We need an upright wall for the front of a transport robot's welded steel frame, 200 a year. It stands between the floor plate and the load plate, 272.0 mm apart, and butts against a cross wall. Measure from that wall's face and the floor plate's top.

A lift pedestal presses on the load plate above it, with up to 2.7 kN when the payload stands off centre. A cable harness passes through and needs 130 x 105 mm clear, centred 114.6 out and 187.7 up, with no sharp edge. Two stop blocks are fixed to one face, 205.6 out, at 57.4 and 132.6 up. Each has a root 16 wide and 12.7 thick. They catch the chassis if it ever tips forward. The space is free to 280 mm from the cross wall. Indoors, painted.

The wall works as a short column with a hole in it. I laser-cut it from 4.76 mm S235 and weld it in; at 200 a year a flat blank needs no tooling.

It is 227.6 long, just enough to carry the stop blocks with 14 mm of metal beyond their slots. The cable window is 140 x 115 with 15 mm corners, so a rubber edge trim fits round it and still leaves the clear opening. Strips of 43 and 45 mm remain beside the window. At the level of the upper slot, 2.7 kN gives less than 10 MPa on average. The strip above the window is the weaker place, because the load can land on it. It is 26.7 deep; taken as a beam over 140 mm with free ends and all 2.7 kN in the middle, it bends to 167 MPa, still below the 235 MPa at which S235 yields.

Two tabs, 30 long and 4 deep, place the wall in slots in the floor plate before welding. The stop blocks get slots with 0.2 mm of play. Their position then comes from the laser, not from a welder's ruler.

The model, in build123d:

```python
"""Front web.

x runs out from the cross wall, whose face lies at x = 272.38; y runs up, and the floor plate's top lies at y = 34.76.
"""

from math import cos, radians, tan
from build123d import *

SKIN = 1.52
PLATE = 4.76
SHELF_T = 9.53
PAD_T = 12.7
TAB_L, TAB_H, TAB_PLAY = 30, 4, 0.2  # tabs locate the plates of a weldment in each other's slots
TOP_Z = 313
FLOOR_Z, LOAD_Z = 30, TOP_Z - SKIN
FLOOR_TOP, UNDER_LOAD = FLOOR_Z + PLATE, LOAD_Z - PLATE
BULKHEAD_Y = 270
WEB_END = 500
BAY_WINDOW = (140, 115)
BAY_WINDOW_Z = 222.5
WEB_WINDOW_Y = 387
WEB_TABS = (315, 455)
WINDOW_R = 15
CASTOR_H = 125
SHELF_TOP = CASTOR_H + SHELF_T
WHEEL_D = 200
AXLE_Z = WHEEL_D / 2
PIVOT_Y = -230
ROCKER_SWING = 2.5
BUFFER_D = 30
BUFFER_H = 15
BUFFER_Y = 478
BUFFER_TAB = 16
BUFFER_REACH = (BUFFER_Y + BUFFER_D / 2 + PIVOT_Y) * tan(radians(ROCKER_SWING))
BUFFER_ZS = [AXLE_Z + (z - AXLE_Z) / cos(radians(ROCKER_SWING)) + s * BUFFER_REACH for z, s in ((CASTOR_H, -1), (SHELF_TOP, 1))]
BATTERY_FRONT = BULKHEAD_Y + PLATE / 2
SIDES = (1, -1)


def outline(corners, plane=Plane.XY):
    """A closed sketch through (x, y) or (x, y, radius)."""
    with BuildSketch(plane) as sketch:
        Polygon(*[c[:2] for c in corners], align=None)
        for x, y, radius in [c for c in corners if len(c) == 3]:
            fillet(sketch.vertices().sort_by_distance((x, y, 0))[0], radius)
    return sketch.sketch


def windows(boxes, radius, plane=Plane.XY, depth=20):
    """Cuts rounded windows (x0, y0, x1, y1) through a wall."""
    with BuildSketch(plane) as sketch:
        for x0, y0, x1, y1 in boxes:
            with Locations(((x0 + x1) / 2, (y0 + y1) / 2)):
                RectangleRounded(abs(x1 - x0), abs(y1 - y0), radius)
    extrude(sketch.sketch, amount=depth, both=True, mode=Mode.SUBTRACT)


def about(x, y, w, h):
    return (x - w / 2, y - h / 2, x + w / 2, y + h / 2)


def slots(spots, length, width):
    """Square-cornered slots for tabs of this section."""
    with Locations(*spots):
        Box(length + TAB_PLAY, width + TAB_PLAY, 40, mode=Mode.SUBTRACT)


def foot_line(start, end, tabs):
    """A wall's lower edge, with its tabs into the floor plate."""
    teeth = [(x + s * TAB_L / 2, FLOOR_TOP - deep) for x in tabs for s, deep in ((-1, 0), (-1, TAB_H), (1, TAB_H), (1, 0))]
    return [(start, FLOOR_TOP), *teeth, (end, FLOOR_TOP)]


def upright(corners, t):
    extrude(outline(corners), amount=t / 2, both=True)


def web_plate():
    upright([*foot_line(BATTERY_FRONT, WEB_END, WEB_TABS), (WEB_END, UNDER_LOAD), (BATTERY_FRONT, UNDER_LOAD)], PLATE)


with BuildPart() as web:
    web_plate()
    windows([about(WEB_WINDOW_Y, BAY_WINDOW_Z, *BAY_WINDOW)], WINDOW_R)
    slots([(BUFFER_Y, z - way * (BUFFER_H + PAD_T / 2)) for z, way in zip(BUFFER_ZS, SIDES)], BUFFER_TAB, PAD_T)

result = web.part
```
